- The rear wall of a removable frame that guards a drone's two propellers while it is carried.
- Datum: centre plane, underside of the frame's strut. x sideways, z up.
- Strut: 35 x 33 mm channel, passing through the plate.
- Propellers: 229 mm across, axes at x ±160, z 14. Their spinners, 30 mm across, reach 12 mm aft of the plate's front face.
- Round each propeller runs a plastic band of 133.1 mm inner radius, from 55 degrees below outboard over the top to 156 degrees. Stays with 10 x 6 mm tabs stand at radius 125.5 mm, at -12, 85, 140 and 192 degrees from outboard, upward.
- The aircraft's body fills x ±88 below z -77.
- The frame comes off aft and up, rising 0.45 mm for each mm aft.
- Knock: 150 N up or down at a ring's outer edge.
- 60 a year, used outdoors.

All the neighbours meet this part in one plane, so it is a flat plate: 6 mm birch plywood, light and stiff, laser-cut and painted yellow to be seen.

Two rings, 118 mm inside and 133 mm outside in radius, back the bands. A bridge joins them and fits round the strut with 0.3 mm of play for glue. Slots take the stays' tabs. Toward the body the rings are left open, since a full circle would run into it.

A ring alone would bend under a knock, so an arm 56 mm high runs from the bridge across each propeller to the far rim. Near the bridge, 150 N x 183 mm = 27 N m gives about 9 MPa. A second arm holds the ring's lower end.

The arms meet in a hub with a 44 mm hole, 7 mm clear round the spinner. Coming off, the frame rises 5.4 mm before the spinner is out, so it passes.

The part in FreeCAD (millimetres):

```python
"""Guard rear plate.

Drawn flat: x sideways, y up, z forward through the thickness. The strut's underside, the brief's datum, lies at y = 267.
"""

import math
import FreeCAD as App
import Part
from FreeCAD import Vector

SIDES = (1, -1)  # left, right
PLY_THICK = 6
MOTOR_X = 160
MOTOR_Z = 281
SPINNER_D = 30
STRUT = (35, 33)
STRUT_Z = 267
GUARD_R = 133
GUARD_IN = 118
BRIDGE_X, BRIDGE_Z = 54, (237, 329)
STAY_ANGLES = (-12, 85, 140, 192)
STAY_TAB = 10


def polar(r, degrees, about=(0, 0)):
    return about[0] + r * math.cos(math.radians(degrees)), about[1] + r * math.sin(math.radians(degrees))


def corner_arcs(corners):
    """Start, middle and end of each corner (u, v, radius) of a polygon."""
    arcs = []
    for before, (u, v, r), after in zip(corners[-1:] + corners[:-1], corners, corners[1:] + corners[:1]):
        p = Vector(u, v, 0)
        a = (p - Vector(before[0], before[1], 0)).normalize()
        b = (Vector(after[0], after[1], 0) - p).normalize()
        half = math.atan2(a.cross(b).z, a.dot(b)) / 2
        normals = [Vector(-w.y, w.x, 0) for w in (a, (a + b).normalize(), b)]
        centre = p - a * (r * math.tan(abs(half))) + normals[0] * math.copysign(r, half)
        arcs.append([centre - n * math.copysign(r, half) for n in normals])
    return arcs


def outline(corners):
    """The face inside a polygon with round corners."""
    arcs, edges = corner_arcs(corners), []
    for arc, following in zip(arcs, arcs[1:] + arcs[:1]):
        if (arc[2] - arc[0]).Length > 1e-6:
            edges.append(Part.Arc(*arc).toShape())
        edges.append(Part.LineSegment(arc[2], following[0]).toShape())
    return Part.Face(Part.Wire(edges))


def stay_places():
    """Where the stays stand in the guard plates, with their width along the ring."""
    places = []
    for s in SIDES:
        for angle in STAY_ANGLES:
            x, z = polar((GUARD_R + GUARD_IN) / 2, angle, (MOTOR_X, MOTOR_Z))
            places.append(App.Placement(Vector(s * x, z, 0), App.Rotation(Vector(0, 0, 1), 90 + s * angle)))
    return places


hub = (MOTOR_X, MOTOR_Z)
centre = Vector(MOTOR_X, MOTOR_Z, 0)
up = Vector(0, 0, PLY_THICK)

plate = Part.makeCylinder(GUARD_R, PLY_THICK, centre)
plate = plate.fuse(Part.makeBox(BRIDGE_X, BRIDGE_Z[1] - BRIDGE_Z[0], PLY_THICK, Vector(0, BRIDGE_Z[0], 0)))
plate = plate.cut(Part.makeCylinder(GUARD_IN, PLY_THICK, centre))

end = -104
opening = [(0, BRIDGE_Z[0]), (0, 100), polar(200, end, hub), hub, (MOTOR_X - 60, BRIDGE_Z[0])]
opening = Part.makePolygon([Vector(x, y, 0) for x, y in opening + opening[:1]])
plate = plate.cut(Part.Face(opening).extrude(up))  # open over the aircraft's body

arm = outline([(36, BRIDGE_Z[0], 0), (90, BRIDGE_Z[0], 10), (110, 252, 10), (282, 252, 0), (282, 308, 0), (66, 308, 22), (84, 376, 0), (36, 318, 0)])
leg = outline([(*polar(40, -115, hub), 0), (*polar(GUARD_IN + 6, -104, hub), 0), (*polar(GUARD_IN + 6, -96, hub), 0), (*polar(40, -88, hub), 0)])
plate = plate.multiFuse([arm.extrude(up), leg.extrude(up), Part.makeCylinder(46, PLY_THICK, centre)])
plate = plate.cut(Part.makeCylinder(SPINNER_D / 2 + 7, PLY_THICK, centre)).removeSplitter()

plate = plate.fuse(plate.mirror(Vector(0, 0, 0), Vector(1, 0, 0))).removeSplitter()

width, height = STRUT[0] + 0.3, STRUT[1] + 0.3
plate = plate.cut(Part.makeBox(width, height, PLY_THICK, Vector(-width / 2, STRUT_Z + STRUT[1] / 2 - height / 2, 0)))

width, height = STAY_TAB + 0.2, PLY_THICK + 0.2
slot = Part.makeBox(width, height, PLY_THICK, Vector(-width / 2, -height / 2, 0))
plate = plate.cut([slot.transformed(place.toMatrix()) for place in stay_places()])

result = plate.removeSplitter()
Part.show(result)
```
